Behind the brushes a curved suction channel picks up the dirty water. This piece closes its front: it must let water in along the whole width, yet keep the air fast enough to carry it.

Heights are from the floor. The blade lies on the front face of a steel rail, curved to a radius of 1,220 mm over 19.4° each side of the middle, from 26 mm up to 53.5 mm, where a plate lies above. Six M5 studs stand out of the rail 36 mm up, at ±3.5°, ±10.5° and ±17.5°. A steel strap with nuts clamps the blade between 26 and 46 mm.

Small wheels let the channel sink 3 mm after the blade touches. A rear blade closes the back of the channel. At each end it stands 11 mm behind this one, and the rails that meet between them stop 26 mm up. The air leaves through a 35 mm bore. Expect grit, detergent and constant rubbing. Cleaners change it by hand. One per machine, 300 a year, plus spares.

Natural rubber bends, wears slowly on wet floors and lies round a 1,220 mm radius without forming. So the blade is cut flat from 3 mm sheet, about 826 mm long, and the rail and strap give it its curve.

It is 52 mm tall, which leaves 1.5 mm below the plate above. The lower 26 mm hang free under the clamp, and that length takes up the 3 mm of sinking as an easy bend. The six holes are 5.5 mm, so the blade slips over its studs by hand.

A plain edge would push the water ahead of it. Nine notches, 6 mm wide and 10 mm high, are spaced about 83 mm apart along the edge. Together they open 9 × 6 × 10 = 540 mm² before the blade bends, against 962 mm² in the 35 mm bore. With no other way in, the air is fastest at the notches, where it has to pick up the water.

A bare strip would leave another way in. Under the rails each end of the channel would stand open between the two blades, 11 mm wide and 26 mm high. These gaps would add 2 × 11 × 26 = 572 mm². The inlets would then come to 1,112 mm², more than the bore, and about half of the air would miss the notches. So a block of soft closed-cell neoprene foam, 15 × 15 mm and 26 mm high, is glued behind each end, where it presses on the rear blade and shuts the gap. That leaves the notches' 540 mm², where the air runs 962 / 540 = 1.8 times as fast as in the bore.

The foam is soft enough to sink and bend with the blade. The floor wears it down by those 3 mm and little more, since the small wheels hold the channel at its height, and it is changed with the blade.

CAD program (OpenSCAD, mm):

```openscad
// Front blade.

$fn = 96;

SQUEEGEE_X = -250;  // middle of the arc
CHANNEL_HALF = 25;
RAIL_R = 1220;
RAIL_SPAN = 19.4;  // half angle
BLADE_T = 3;
BLADE_H = 52;
BLADE_STUD_Z = 36;
BLADE_STUD_STEPS = [-0.9, -0.54, -0.18, 0.18, 0.54, 0.9];  // of the half angle
BLADE_HOLE = 5.5;
END_FOAM = 15;  // square blocks that reach up to the rails
END_FOAM_H = 26;
eps = 1;

module at_rail_centre() {
    translate([SQUEEGEE_X + CHANNEL_HALF + RAIL_R, 0, 0]) children();
}

// A place on the face of the squeegee's front rail, with x pointing into the blade; step runs from -1 to 1 along it.
module on_rail(step, z = 0) {
    at_rail_centre()
        rotate(-step * RAIL_SPAN)
            translate([-RAIL_R, 0, z])
                children();
}

// A rolled strip at the front, out from the face of the suction channel.
module squeegee_strip() {
    difference() {
        at_rail_centre()
            rotate(180 - RAIL_SPAN)
                rotate_extrude(angle = 2 * RAIL_SPAN, $fn = 1440)
                    translate([RAIL_R - BLADE_T, 0])
                        square([BLADE_T, BLADE_H]);
        for (step = BLADE_STUD_STEPS)
            on_rail(step, BLADE_STUD_Z)
                translate([-eps, 0, 0])
                    rotate([0, 90, 0])
                        cylinder(d = BLADE_HOLE, h = BLADE_T + 2 * eps);
    }
}

union() {
    difference() {
        squeegee_strip();
        // Notches let the water into the channel
        for (k = [-4:4])
            on_rail(k / 5)
                cube([12, 6, 20], center = true);
    }
    // Soft foam blocks, glued behind both ends, shut the channel there; drawn unsqueezed, and 1 into the blade to join it
    for (side = [-1, 1])
        on_rail(side)
            translate([-END_FOAM, side > 0 ? -END_FOAM : 0, 0])
                cube([END_FOAM + 1, END_FOAM, END_FOAM_H]);
}
```
